Job: carry a small propeller and turn it through a pair of rubber lip seals, under 50 m of gritty fresh or brackish water.

Positions run from the seal housing's outer face, positive inward:
- propeller hub from −24 to −3, with a 6.2 mm bore, closed at −22 by a wall with a 4.5 mm hole; a slot in its inner end, bottom at −6, takes a 2 mm cross pin, 10 mm long;
- an M4 lock nut and a washer outside the hub;
- seals for a 6 mm shaft, 0 to 10;
- two 626 bearings, 15 to 21 and 27 to 33, their inner rings a spacer apart; the shaft must be located on them both ways;
- a coupling hub from 35, with a blind 6 mm bore 5 mm deep and an M3 set screw at 38.

Peak torque is 0.18 N m at up to 3,300 rpm, thrust 21 N either way, plus the water's push on the shaft's end. Yearly need: 80.

Water and a rubbing seal decide the material: 316 stainless, turned on a centre and then ground where seals and bearings run. It is not hardened, so it will wear with the seals and be changed with them.

The shaft is 71 mm long, from −31 to 40, where it bottoms in the coupling. The pin's 2 mm hole is at −5, so the pin's outer side lies at the slot's bottom. The nut on the M4 end then pulls the hub firmly onto the pin. The hole is the weakest place in torsion: 180 / 30 = 6 MPa, so strength is no concern. Its edges are polished, because the seals slide over them in assembly.

Two grooves, 5.7 mm in diameter and 0.8 mm wide, lie just outside the bearings. Each takes a circlip with a 0.5 mm support washer, which locates the shaft both ways. A flat 0.5 mm deep, from 35.5 to the end, gives the set screw its seat.

CAD program (CadQuery, mm):

```python
"""Propeller shaft."""

import cadquery as cq

SHAFT_D, SHAFT_FLAT = 6, 2.5
BEARING_W = 6
BEARING_AT = 15
SPACER_L = 6
BEARING_STATIONS = (BEARING_AT, BEARING_AT + BEARING_W + SPACER_L)
BEARING_END = BEARING_STATIONS[1] + BEARING_W
CLIP_GROOVE = 5.7
CLIP_SLOT = 0.8
SHIM_T = 0.5
COUPLING_AT = BEARING_END + 2
COUPLING_BORE = 5
SHAFT_END = COUPLING_AT + COUPLING_BORE
SHAFT_FLAT_AT = COUPLING_AT + 0.5
HUB_FROM = -24
SHAFT_TIP = HUB_FROM - 7
PIN_AT = -5
PIN_D = 2


def lower_end(d, z, size=0.5):
    """The chamfered end with which an outside starts."""
    return [(d - 2 * size, z), (d, z + size)]


def upper_end(d, z, size=0.5):
    return [(d, z - size), (d - 2 * size, z)]


# outside as (diameter, z) with z rising; grooves as (root diameter, z, width)
outside = [
    *lower_end(4, SHAFT_TIP),
    (4, HUB_FROM + 2.5),
    (4.8, HUB_FROM + 2.5),
    (SHAFT_D, HUB_FROM + 4),
    *upper_end(SHAFT_D, SHAFT_END, 0.3),
]
grooves = [
    (3, HUB_FROM + 1.2, 1.3),
    (CLIP_GROOVE, BEARING_AT - SHIM_T - CLIP_SLOT, CLIP_SLOT),
    (CLIP_GROOVE, BEARING_END + SHIM_T, CLIP_SLOT),
]

shaft = (
    cq.Workplane("XZ")
    .polyline([(0, SHAFT_TIP), *((d / 2, z) for d, z in outside), (0, SHAFT_END)])
    .close()
    .revolve(360, (0, 0), (0, 1))
)
for d, z, width in grooves:
    shaft = shaft.cut(
        cq.Workplane("XY", origin=(0, 0, z)).circle(SHAFT_D / 2 + 1).circle(d / 2).extrude(width)
    )

flat = cq.Workplane("XY", origin=(SHAFT_FLAT, 0, SHAFT_FLAT_AT)).box(
    2, SHAFT_D, 10, centered=(False, True, False)
)
# its edges are polished off, since the seals pass over it
pin_hole = cq.Workplane("YZ", origin=(0, 0, PIN_AT)).circle(PIN_D / 2).extrude(SHAFT_D, both=True)

result = shaft.cut(flat).cut(pin_hole)
```
